- Connects two shafts in line in a robot's wrist, and lets go lengthways when the wrist is pulled off.
- Datum: rear face of a 15 × 28 × 7 bearing on the front shaft; distances backward. The part may press on that bearing's inner ring only.
- Front shaft: 15 across, ends at 18.5, key 5 wide. It stays joined to this part for good.
- Rear shaft: a tube of 20, tip at 20, key 6 wide from 26 to 42. It slides in blind, up to 0.6 off centre.
- Torque 20 N m at peak, 2,900 rpm, both ways.
- Around it, in a part that turns at another speed, is the bearing's seat, 28 across up to 1 with its edge broken by 0.8, and then a bore of 32, free to 53.
- Yearly need: 600.

Two shafts of different size, one fixed and one sliding, ask for a sleeve with two bores. It is turned from 42CrMo4, 51 long and 30 across, which leaves 1 mm all round in the 32 bore.

The front bore is 14.99, pressed on the 15 shaft. The rear one is 0.04 over the ground tube, and its keyway has 0.05 of play, so that shaft slides out with the wrist. Both bores are ground in one chucking, because any offset between them would shake at 2,900 rpm.

A nose of 23 by 1 at the front meets the bearing's inner ring and stays off the outer one. The 30 body begins just where the bearing's seat ends, so its front edge is broken by 0.8 too; that keeps the two 0.4 mm apart. At the rear a cone 1.5 wide and 4 deep catches a tip that hangs off centre, and a 60° flare opens the keyway for the key. Behind that mouth, 2.8 mm of wall remains outside the corners of the larger keyway.

Without a relief, that keyway would end square against the step at 19, where a slotting tool cannot run out. So there is a groove 25 across at the bottom of the rear bore, from 19 to 22. It reaches 0.3 mm past the keyway's corners; this leaves 2.5 mm of wall, and the key starts only at 26.

The part in CadQuery (millimetres):

```python
"""Coupling. z runs backward from the wrist's centre; the brief's datum lies at z = 199."""

import math
import cadquery as cq

LEAD_IN = 0.8
SLIP = 0.04
K5 = 0.01  # shafts are ground so much over their size, and the bores of pressed gears so much under it
KEY15 = (15, 5, 5, 3)
LOW20 = (20, 6, 4, 2.5)
B6902 = (15, 28, 7)
INNER_STUB_BEARING, INNER_SOCKET = 192, (218, 250)
SOCKET_CONE, KEY_SLIDE = (1.5, 4), 0.05  # how wide and deep the lead-in is; play of a key that slides in
KEY_FLARE = (9, 10)  # a 60 degree cone opens the keyway's mouth: how far off the axis, and across
KEY_RELIEF = (25, 3)  # the groove at the bottom of the rear bore, where the slotting tool runs out: across and wide


def keyway_top(key):
    shaft, width, height, seat = key
    return shaft / 2 + height - seat + 0.3


def keyway(key, z0, z1):
    return cq.Workplane("XY", origin=(0, 0, z0)).box(keyway_top(key), key[1], z1 - z0, centered=(False, True, False))


def sliding(key):
    return key[0], key[1] + KEY_SLIDE, *key[2:]


COUPLING_START = INNER_STUB_BEARING + B6902[2]
start, (bottom, end) = COUPLING_START, INNER_SOCKET
collar, body = 23 / 2, 30 / 2
stub_bore, relief, socket = (KEY15[0] - K5) / 2, KEY_RELIEF[0] / 2, (LOW20[0] + K5 + SLIP) / 2
relief_end = bottom + KEY_RELIEF[1]
wide, deep = SOCKET_CONE

outside = [
    (collar - LEAD_IN, start),
    (collar, start + LEAD_IN),
    (collar, start + 1),
    (body - LEAD_IN, start + 1),
    (body, start + 1 + LEAD_IN),
    (body, end - LEAD_IN),
    (body - LEAD_IN, end),
]
inside = [
    (stub_bore + LEAD_IN, start),
    (stub_bore, start + LEAD_IN),
    (stub_bore, bottom - LEAD_IN),
    (stub_bore + LEAD_IN, bottom),
    (relief, bottom),
    (relief, relief_end),
    (socket + LEAD_IN, relief_end),
    (socket, relief_end + LEAD_IN),
    (socket, end - deep),
    (socket + wide, end),
]

off, d = KEY_FLARE
flare = (
    cq.Workplane("XZ", origin=(off, 0, end))
    .polyline([(0, -d / 2 / math.tan(math.radians(30))), (d / 2, 0), (0, 0)])
    .close()
    .revolve(360, (0, 0), (0, 1))
)

result = (
    cq.Workplane("XZ")
    .polyline(outside + inside[::-1])
    .close()
    .revolve(360, (0, 0), (0, 1))
    .cut(keyway(KEY15, COUPLING_START, INNER_SOCKET[1]))
    .cut(keyway(sliding(LOW20), *INNER_SOCKET))
    .cut(flare)
)
```
